The rear bearing of an 80,000 rpm spindle must slide as the shaft warms, while the motor's leads pass beside it. A sleeve is needed for this, 1,000 a year. Positions run forward from a step in the housing.

- Housing: 26.2 mm bore from 0 to 8.5 mm; behind the step it is 33 mm.
- Barrel: 26 mm bore from 8.5 mm on. The motor's winding ends at 30 mm.
- Bearing: 19 mm across, 17 to 23 mm, entering from the rear. It carries 18 N sideways and slides 0.023 mm as the shaft warms, and 0.08 mm forward and back at each tool change, when the shaft is pushed forward.
- Wave washers: 18.6 mm outside, 15.3 mm inside, 23 to 24.25 mm. They push the bearing rearward with 50 N.
- Turning parts: a disc 18.4 mm across, 15.5 to 16.5 mm; 12.5 mm at most behind it.
- Leads: five, up to 1.5 mm thick, already lying along the barrel's wall when the sleeve enters from the rear. They leave through a 6 mm hole centred at 4.7 mm and must never touch a turning part.

The bearing slides in a ground bore of 19.01 mm, 0.01 mm over its ring. Ahead of it a wall 1.75 mm thick, with a 15 mm hole, backs the wave washers. They push the sleeve forward with 50 N, so a 30.5 mm flange rests on the housing's step and the bond in the barrel need not hold that force.

For the leads, one side is milled flat, 10.5 mm from the axis. That makes a channel 2.5 mm high and about 15 mm wide against the barrel. It runs past the exit hole and stops 1 mm short of the flange, so beside the sleeve nothing that turns can reach the leads. The wall under the flat is 0.85 mm at its thinnest.

The flat's front edge would catch the leads, so it starts as a 30 degree ramp, 1 mm high. Behind the seat the bore widens to 19.3 mm, which leads the bearing in.

The sleeve is turned from stainless 420, hardened to 48 HRC against wear from the sliding ring, and ground.

The model, in build123d:

```python
"""Rear sleeve. Its front face lies on z = 0, 26 mm forward of the housing's step, and z runs rearward.

The stations (Z_...) are counted rearward from the nose of the spindle's shaft; the step is at Z_FLANGE.
"""

from math import radians, tan
from build123d import *

EDGE = 0.3
REAR_OD = 19
BEARING_B = 6
SLEEVE_BORE = REAR_OD + 0.01
Z_SLEEVE = 106
Z_REAR_BEARING = 109
Z_CUP = Z_REAR_BEARING + BEARING_B
WAVES = 2
WAVE_T = 0.25
WAVE_H = 1
Z_WAVES = Z_REAR_BEARING - WAVE_H - (WAVES - 1) * WAVE_T
Z_FLANGE = 132
FLANGE_L = 1.5
LEAD_FLAT = 10.5
Z_FLAT_END = Z_FLANGE - 1
RAMP_H, RAMP_ANGLE = 1, 30  # the flat's front edge slides in under the leads
STATOR_OD = 26
SLEEVE_D = STATOR_OD - 0.02


def steps(start, *rows, inside=False):
    """Points (diameter, z) of a turned outline from rows (diameter or a cone's two, end station, front chamfer, rear chamfer)."""
    points, z, way = [], 0, 2 if inside else -2
    for d, end, front, rear in [(*row, 0, 0)[:4] for row in rows]:
        (a, b), end = d if isinstance(d, tuple) else (d, d), end - start
        points += [(a + way * front, z), (a, z + front), (b, end - rear), (b + way * rear, end)]
        z = end
    return list(dict.fromkeys((round(d, 3), round(z, 3)) for d, z in points))


def bores(start, *rows):
    return steps(start, *rows, inside=True)


SLEEVE_OUT = steps(Z_SLEEVE, (SLEEVE_D, Z_FLANGE - 0.5, 0.5), ((SLEEVE_D, SLEEVE_D + 1), Z_FLANGE), (30.5, Z_FLANGE + FLANGE_L, 0, EDGE))
SLEEVE_IN = bores(Z_SLEEVE, (15, Z_WAVES), (SLEEVE_BORE, Z_CUP + 3), ((SLEEVE_BORE, REAR_OD + 0.3), Z_CUP + 4), (REAR_OD + 0.3, Z_FLANGE + FLANGE_L, 0, EDGE))


def section(outside, inside=None):
    """Half the section of a round piece."""
    inside = inside or [(0, outside[0][1]), (0, outside[-1][1])]
    with BuildSketch(Plane.XZ) as sketch:
        Polygon(*[(d / 2, z) for d, z in outside + inside[::-1]], align=None)
    return sketch.sketch


with BuildPart() as sleeve:
    revolve(section(SLEEVE_OUT, SLEEVE_IN), Axis.Z)
    with Locations((LEAD_FLAT, 0, 0)):  # way for the motor's leads
        Box(STATOR_OD, STATOR_OD, Z_FLAT_END - Z_SLEEVE, align=(Align.MIN, Align.CENTER, Align.MIN), mode=Mode.SUBTRACT)
    with BuildSketch(Plane.XZ):
        Polygon((LEAD_FLAT - RAMP_H, 0), (LEAD_FLAT, 0), (LEAD_FLAT, RAMP_H / tan(radians(RAMP_ANGLE))), align=None)
    extrude(amount=STATOR_OD / 2, both=True, mode=Mode.SUBTRACT)

result = sleeve.part
```
